Between a 5.95 mm piston rod's shoulder and its piston there is a 6.5 mm space on a 4 mm stud. The part that fills it has two jobs.

First, on one of the two rods in each slide it carries a brittle ring magnet, 11.4 outside, 7 inside and 4 long, that works a switch through the cylinder wall. The magnet must feel neither the clamping nor the knocks. The other rod gets the same part without a magnet, so both stacks are equally long.

Second, it backs a soft stop washer, 10 mm across, that sits on the rod just ahead of the shoulder. The washer pushes back with about 330 N at each outward stop.

All this moves in a 12.00 mm bore without touching it. Quantity: 8,000 a year.

The material must not lead the magnet's field away from the switch, which rules out ordinary steel. 6061 aluminium is light and turns easily from bar.

The shape is a flange with a hub. The flange faces the washer: 11.6 mm across, so it backs the whole washer and clears the bore by 0.2 mm all round, and 2.4 mm thick. The hub is 6.9 mm across and runs the full 6.5 mm, so clamping and stop loads pass through it from piston to flange. The magnet slips over the hub with 0.1 mm of end play and carries nothing.

The stop load is most concentrated at the hub's end face, about 18 mm² after its chamfer: 330 / 18 = 18 MPa. The piston's tightening adds to that, and bears hardest at the rod's shoulder, on about 10 mm². The 4.1 mm bore slides over the stud, with a 0.3 mm chamfer at the rod's shoulder.

The model, in FreeCAD:

```python
"""Magnet holder."""

import FreeCAD as App
import Part
from FreeCAD import Vector

LEAD = 0.3  # lead-in chamfer
HOLDER_D, HOLDER_L, HOLDER_BORE = 11.6, 6.5, 4.1
MAGNET_BORE = 7
MAGNET_T = 4
MAGNET_PLAY = 0.1


def hanging(d, length):
    """A cylinder from z = 0 down."""
    return Part.makeCylinder(d / 2, length, Vector(0, 0, -length))


def seat(d, depth, lead=LEAD):
    """Cutter for a flat-bottomed hole with a lead-in."""
    cone = Part.makeCone(d / 2, d / 2 + lead, lead, Vector(0, 0, -lead))
    return hanging(d, depth).fuse(cone)


holder = hanging(HOLDER_D, HOLDER_L - MAGNET_T - MAGNET_PLAY)
holder = holder.fuse(hanging(MAGNET_BORE - MAGNET_PLAY, HOLDER_L)).removeSplitter()
ends = sorted(holder.Edges, key=lambda e: e.CenterOfMass.z)
holder = holder.makeChamfer(LEAD, [ends[0], ends[-1]])
holder = holder.cut(seat(HOLDER_BORE, HOLDER_L))

result = holder
Part.show(result)
```
